- Hangs a patient lift's spreader bar from the boom: it swings on a level pin and holds an upright stem. 2,400 a year.
- Datum: the pin's centre, in the middle of the boom's fork. The fork is 44 mm wide inside, and its slot ends 33 mm behind the pin.
- Pin: 16 mm, in two bushes of 18 mm outside diameter, 12 long, with flanges 24 x 1. About 0.8 mm of side play is wanted.
- Stem, square to the pin: tip M18 x 1.5 from 9.5 to 22 mm below the datum, then a 20 mm shank. A 4 mm pin locks it at 33.
- The spreader's top bush flange lies at 42.5 and needs 0.3 mm of end play.
- Load: 1.52 kN down. Design for all of it hanging 218 mm to one side, along the pin's direction, which gives 331 N m.
- Indoors, wiped daily.

The sideways 331 N m decides the shape, for the hub can't swing that way. The stem must be held deep. From 9.5 to 42.2 mm it has 32.7 mm of socket, and the pressure at the edge is about 6 x 331,000 / (20 x 32.7²) = 93 MPa. Aluminium 6061-T6 bears that, at a third of steel's weight.

A threaded mouth would be a poor guide, so the bore is plain 20 mm from its mouth up to 20.5. Only the last 11.5 mm before the pivot's bore is threaded. A cross hole of 4 mm at 33 takes the locking pin.

The body is 41.2 mm wide: 44 less two flanges and 0.8 play. It is round about the pin with a 28 mm radius, which clears the slot's end by 5. It starts as a length of keyhole section. The neck is then milled to a round 34 mm, leaving 7 mm of wall round the stem. Black anodising stands up to wiping.

CAD program (OpenSCAD, mm):

```openscad
// Swivel hub. A length of keyhole section, whose neck is milled round: the stem is screwed deep into it.
// z runs along the pin from one face of the body, so the brief's datum lies at z = 20.6; y points down the stem.

$fn = 96;
eps = 0.5;

MAST_W = 50;
SIDE_WALL = 3;
LEG_BUSH = [20, 23, 21.5, 30, 1.5];
PIVOT_BUSH = [16, 18, 12, 24, 1];
TIP_PLAY = 0.8;  // end play
PIVOT_W = MAST_W - 2 * SIDE_WALL - 2 * PIVOT_BUSH[4] - TIP_PLAY;
SWIVEL_R = 28;
SWIVEL_NECK = 34;
BOSS_SPAN = [44, 96];

STEM_D = 20;  // bears the whole load on one side's hooks
STEM_BUSH = LEG_BUSH;
STEM_SEAT = BOSS_SPAN[0] - STEM_BUSH[4] - 0.3;
STEM_M = 18;
STEM_PITCH = 1.5;
STEM_THREAD = 22;  // the tip is threaded up to there; beyond it a plain shank lies in a reamed bore
STEM_FLOOR = STEM_THREAD - STEM_PITCH;
STEM_PIN_Z = 33;  // locks the thread, on the stem's neutral axis; drilled through both when the end play is set
STEM_PIN = [4, 32];

middle = PIVOT_W / 2;

module swivel_section(stock = 0) {
    width = SWIVEL_NECK + 2 * stock;
    circle(SWIVEL_R);
    translate([-width / 2, 0])
        square([width, SWIVEL_R]);
}

// A hole down along -z from the origin's face, with a 90 degree countersink of that diameter.
module hole(d, depth, sink = 0) {
    translate([0, 0, -depth])
        cylinder(h = depth + eps, d = d);
    if (sink > 0)
        translate([0, 0, -(sink - d) / 2])
            cylinder(h = (sink - d) / 2 + eps, d1 = d, d2 = sink + 2 * eps);
}

difference() {
    union() {
        linear_extrude(PIVOT_W)
            swivel_section(0.5);
        // the neck, milled round
        translate([0, SWIVEL_R - eps, middle])
            rotate([-90, 0, 0])
                cylinder(h = STEM_SEAT - SWIVEL_R + eps, d = SWIVEL_NECK);
    }

    translate([0, 0, PIVOT_W])
        hole(PIVOT_BUSH[1], PIVOT_W + 1);

    translate([0, STEM_SEAT, middle])
        rotate([-90, 0, 0]) {
            hole(STEM_D, STEM_SEAT - STEM_FLOOR, STEM_D + 1);
            hole(STEM_M, STEM_SEAT - STEM_PITCH);  // tapped through into the pivot's bore
        }

    translate([SWIVEL_NECK / 2, STEM_PIN_Z, middle])
        rotate([0, 90, 0])
            hole(STEM_PIN[0], SWIVEL_NECK + 1);
}
```
